- Front end of a small two-stroke engine's silencer: widens the exhaust from its pipe to the silencer's barrel.
- Pipe: 20 mm outside, on the axis, reaching 6.8 mm in past the cone's front face.
- Barrel: 50 mm outside, 0.8 mm wall, on the same axis. Its distance from the pipe is open.
- Both neighbours are stainless steel 304 and must join gas-tight.
- Pulsing hot gas from a 40 cc cylinder, vibration, rain outside.
- The silencer hangs under an aircraft, so weight counts.
- 400 a year, two for each aircraft.

A thin round shell with a small hole at one end and a large one at the other is a natural spun part. At 400 a year one mandrel is enough tooling. Sheet 304, 0.8 mm thick, matches the barrel's wall, so the two edges butt and weld evenly.

The cone widens over 60 mm, from 28 to 48.4 mm inside. That is 9.7° a side, so the pulses meet a slope and not a flat end plate. Such a steep wall is spun in stages, with annealing between them.

The front is a flat ring with a 20.2 mm hole. It stands square to the pipe and gives the weld a clear corner all round. A 2 mm inside radius leads from ring to cone, because the sheet could crack over a sharp mandrel edge.

CAD program (build123d, mm):

```python
"""Inlet cone. z = 0 is the inner face of its front ring; the front face lies at z = -0.8, and the cone widens toward +z."""

from build123d import *

SILENCER_D = 50
SILENCER_WALL = 0.8
CONE_L = 60
HEADER_D = 20
CONE_R = 14
CONE_KNUCKLE = 2


def outline(points, radius):
    """A polygon with rounded corners; a third number gives a corner its own radius."""
    with BuildSketch(mode=Mode.PRIVATE) as shape:
        Polygon(*[p[:2] for p in points], align=None)
        for x, y, *own in points:
            if r := own[0] if own else radius:
                fillet(shape.vertices().sort_by_distance((x, y, 0))[0], r)
    return shape.sketch


def cone_mandrel():
    """The inside of a silencer's cone, as (r, z)."""
    return [(0, 0), (CONE_R, 0), (SILENCER_D / 2 - SILENCER_WALL, CONE_L)]


pipe = HEADER_D

_, small, large = cone_mandrel()
wall, bore = SILENCER_WALL, pipe / 2 + 0.1
with BuildPart() as part:
    revolve(Plane.XZ * outline([(bore, 0), (*small, CONE_KNUCKLE), large, (large[0] + wall, CONE_L), (CONE_R + 0.83 * wall, -wall, CONE_KNUCKLE + wall), (bore, -wall)], 0), Axis.Z)

result = part.part
```
